Inside a truck's roof cabinet, the control devices have to be built up and wired on a bench, then go in as one unit. Design what carries them. Take the lower left fixing as the datum. Four M6 x 20 screws come through the cabinet's 1.5 mm back and 10 mm spacers, at the corners of a rectangle 770 wide and 283 high. A 520 mm device rail needs M5 fixings at x 50 and 540, both at height 145. A circuit board on 8 mm spacers needs M3 fixings 110 x 80 apart, centred at x 670, height 145. The devices weigh about 4 kg and vibrate with the truck. Free room runs from x -34 to 804 and from height -63 to 316. 120 a year.

Every screw arrives where a nut would be hard to hold: the M6 ones from outside the cabinet, the others when a device is changed in place. So the carrier has to be thick enough to take threads itself. A 6.35 mm plate of S235 gives the M6 screws about one diameter of thread, and more than that for M5 and M3. The M6 x 20 screws stand about 2 mm proud in front.

The plate is 810 x 323 mm, 20 mm beyond the corner fixings all round. That leaves 14 mm or so at each side to tilt it in through the front. It is flat and laser-cut, with every hole placed in the same cut and then tapped, and zinc plated against rust. The laser cuts the holes for M6 and M5 at 5 and 4.2 mm, but only marks the four for M3: these are drilled 2.5 mm, which is too small to cut cleanly through 6.35 mm plate. At about 13 kg it is heavier than 4 kg of devices needs. Thinner sheet with pressed-in nuts would save weight but add parts.

The part in FreeCAD (millimetres):

```python
"""Mounting plate, from its back at z = 0 to its front.

x is measured from the truck's middle and y from the floor: the lower left fixing, the brief's datum, is at (-385, 2445).
"""

import FreeCAD as App
import Part
from FreeCAD import Vector

T6 = 6.35
BOX_Z = (2380, 2763)
BOARD_HOLES = (110, 80)


def rect(u0, u1, v0, v1, thickness, radius):
    """A flat plate on z = 0 with its upright edges rounded."""
    plate = Part.makeBox(u1 - u0, v1 - v0, thickness, Vector(u0, v0, 0))
    upright = [e for e in plate.Edges if abs(e.CenterOfMass.z - thickness / 2) < 1e-3]
    return plate.makeFillet(radius, upright)


def grid(us, vs):
    return [(u, v) for u in us for v in vs]


def pair(u):
    return (-u, u)


def moved(places, by):
    return [(u + by[0], v + by[1]) for u, v in places]


def corners(size, at=(0, 0)):
    return moved(grid(pair(size[0] / 2), pair(size[1] / 2)), at)


PLATE_SCREWS = grid(pair(385), (BOX_Z[0] + 65, BOX_Z[1] - 35))
DIN_AT = (-90, 2590)
BOX_BOARD_AT = (285, 2590)
DIN_SCREWS = moved(grid(pair(245), (0,)), DIN_AT)
t = T6
holes = [(6, PLATE_SCREWS), (5, DIN_SCREWS), (3, corners(BOARD_HOLES, BOX_BOARD_AT))]

piece = rect(-405, 405, BOX_Z[0] + 45, BOX_Z[1] - 15, t, 6)
for diameter, places in holes:
    for u, v in places:
        piece = piece.cut(Part.makeCylinder(diameter / 2, t + 2, Vector(u, v, -1)))

result = piece
Part.show(result)
```
